On top of the vehicle's equipment arch sits a shallow tray, open underneath, that shelters the radio receiver. Design the piece that closes it and carries the receiver.

Datum: the centre of the tray. Its shell is 226 mm wide and 430 mm long, with lips 24 mm wide turned inward along both long sides. The lips have M5 threads at 99 mm either side of centre, in rows at -196, 0 and +196 mm. The receiver weighs 0.28 kg, is 130 mm long, lies lengthwise in the middle, and has two M5 screw holes 148 mm apart. Two leads run from one end of it into the arch. A fitter should be able to take it down for service with your piece, working from below. Rain, and jolts of 2.5 g. 150 a year.

The receiver weighs next to nothing: 0.28 x 9.81 x 2.5 = 7 N in a jolt. The plate itself weighs more, 1.12 kg, and adds 28 N. A flat 1.5 mm sheet of S235 carries these 35 N between the lips without ribs or folds: even with all of it midway between the screws, 198 mm apart, the stress is about 35 x 198 / 4 / (430 x 1.5² / 6) = 11 MPa, against a yield of 235. So I laser-cut a plain plate, and have it painted against the rain.

It is 430 mm long, like the shell, and 222 mm wide, 2 mm short of the shell on each side, so its edge does not stick out past the shell's rounded bends. The corners have a 4 mm radius.

Six 5.5 mm holes match the threads in the lips, and the plate is screwed on from below. Two more, 74 mm either side of centre, hold the receiver. With the six screws out, plate and receiver come down together, but they hang on the receiver's two leads until the fitter has taken those off, so a hand stays under the plate.

CAD program (CadQuery, mm):

```python
"""Tray bottom."""

import cadquery as cq

CLEAR = {4: 4.5, 5: 5.5, 6: 6.6, 8: 9, 10: 11, 12: 13.5, 14: 15.5}  # clearance holes
SHEET = 1.5  # covers
TRAY_L = 430
TRAY_W = 226
TRAY_SCREWS = [(x, y) for x in (-99, 99) for y in (-196, 0, 196)]
RADIO_L = 130
RADIO_SCREWS = [(0, side * (RADIO_L / 2 + 9)) for side in (-1, 1)]

result = (
    cq.Workplane("XY")
    .rect(TRAY_W - 4, TRAY_L)
    .extrude(-SHEET)
    .edges("|Z")
    .fillet(4)
    .cut(
        cq.Workplane("XY")
        .pushPoints(TRAY_SCREWS + RADIO_SCREWS)
        .circle(CLEAR[5] / 2)
        .extrude(-SHEET)
    )
)
```
